- The job: a dividing plate in a folding knife, between two layers that each hold a spring and two blades.
- Measure from the point midway between the blade pivots, x along the handle, y toward the back.
- Its edge runs flush with the handle's side plates: back arc of radius 600 through y = 5.3, belly arc of radius 240 through y = -8.4, ends at x = ±45 (±44.1 at the back) bowed out 0.5, corners of radius 3 (back) and 2.2 (belly).
- Pins of 2.4 mm at (±38.5, 0) and (0, 2.5).
- It guides the blade tangs at both ends and the springs along the back.
- Shut blades lie on both sides over |x| < 24. Within 5 mm of the belly edge they run about 0.1 mm off the plate's faces and can rock by as much; further in they have 0.3 mm.
- The middle pin pulls it toward the back with about 170 N.
- The handle leaves 1 mm for it.
- Damp, sweat, oil. 50,000 a year.

The plate has to be whole at the ends and along the back, where tangs and springs slide on it, but must keep away from the rocking blades in between. So the belly side is cut away 5.5 mm deep. The floor of the cut reaches to x = ±24.5, and the sides slope out to about ±26.5 at the mouth. The corners have a radius of 1 mm.

That leaves 8.2 mm of height at the middle pin. With 170 N there the bending moment is 85 × 38.5 = 3,270 N·mm, and a 1 mm plate sees about 400 MPa beside the hole. Annealed stainless would yield, so it is full-hard 301 strip.

A single stroke pierces the three 2.5 mm holes and blanks the outline with its cut-away. Deburring follows, since both faces are sliding faces.

The model, in FreeCAD:

```python
"""Centre liner."""

import FreeCAD as App
import Part
from FreeCAD import Vector
from math import sqrt

END_X, END_LEAN, END_BULGE = 45, 0.9, 0.5
BACK_Y, BACK_R, BACK_CORNER = 5.3, 600, 3
BELLY_Y, BELLY_R, BELLY_CORNER = -8.4, 240, 2.2
WELL_X, WELL_R = 27, 1  # the centre liner is cut away between the tangs
WELL_FLOOR_X, WELL_DEPTH = 24.5, 5.5  # room for the crinked sheepfoot blades
DIVIDER_T = 1
PIVOT = (38.5, 0)
CENTRE = (0, 2.5)
PIN_HOLE = 2.5


def arc_point(x, y0, radius):
    """The point at x on one of the handle's arcs."""
    return Vector(x, y0 + radius - sqrt(radius**2 - x**2), 0)


def end_arc(start, end):
    """The bulged end of the handle, from start to end."""
    chord = end - start
    bulge = Vector(-chord.y, chord.x, 0).normalize() * END_BULGE
    return Part.Arc(start, (start + end) * 0.5 + bulge, end)


def fillet_uprights(shape, radius, wanted):
    """Fillet the upright edges whose centres are wanted."""
    edges = [
        e
        for e in shape.Edges
        if e.BoundBox.ZLength > DIVIDER_T / 2 and wanted(e.CenterOfMass)
    ]
    return shape.makeFillet(radius, edges)


back = [arc_point(k * (END_X - END_LEAN), BACK_Y, BACK_R) for k in (-1, 0, 1)]
belly = [arc_point(k * END_X, BELLY_Y, BELLY_R) for k in (1, 0, -1)]
outline = [
    Part.Arc(*back),
    end_arc(back[2], belly[0]),
    Part.Arc(*belly),
    end_arc(belly[2], back[0]),
]
handle = Part.Face(Part.Wire([arc.toShape() for arc in outline])).extrude(
    Vector(0, 0, DIVIDER_T)
)
handle = fillet_uprights(handle, BACK_CORNER, lambda c: c.y > 0)
handle = fillet_uprights(handle, BELLY_CORNER, lambda c: c.y < 0)

floor = [arc_point(k * WELL_FLOOR_X, BELLY_Y + WELL_DEPTH, BELLY_R) for k in (-1, 0, 1)]
sides = Part.makePolygon(
    [
        floor[2],
        Vector(WELL_X, BELLY_Y, 0),
        Vector(WELL_X, BELLY_Y - 1, 0),  # runs out clear below the belly
        Vector(-WELL_X, BELLY_Y - 1, 0),
        Vector(-WELL_X, BELLY_Y, 0),
        floor[0],
    ]
)
well = Part.Face(Part.Wire([Part.Arc(*floor).toShape()] + sides.Edges)).extrude(
    Vector(0, 0, DIVIDER_T)
)

liner = fillet_uprights(handle.cut(well), WELL_R, lambda c: abs(c.x) < WELL_X)

pins = [
    Part.makeCylinder(PIN_HOLE / 2, DIVIDER_T, Vector(x, y, 0))
    for x, y in [(-PIVOT[0], PIVOT[1]), PIVOT, CENTRE]
]
result = liner.cut(pins)
Part.show(result)
```
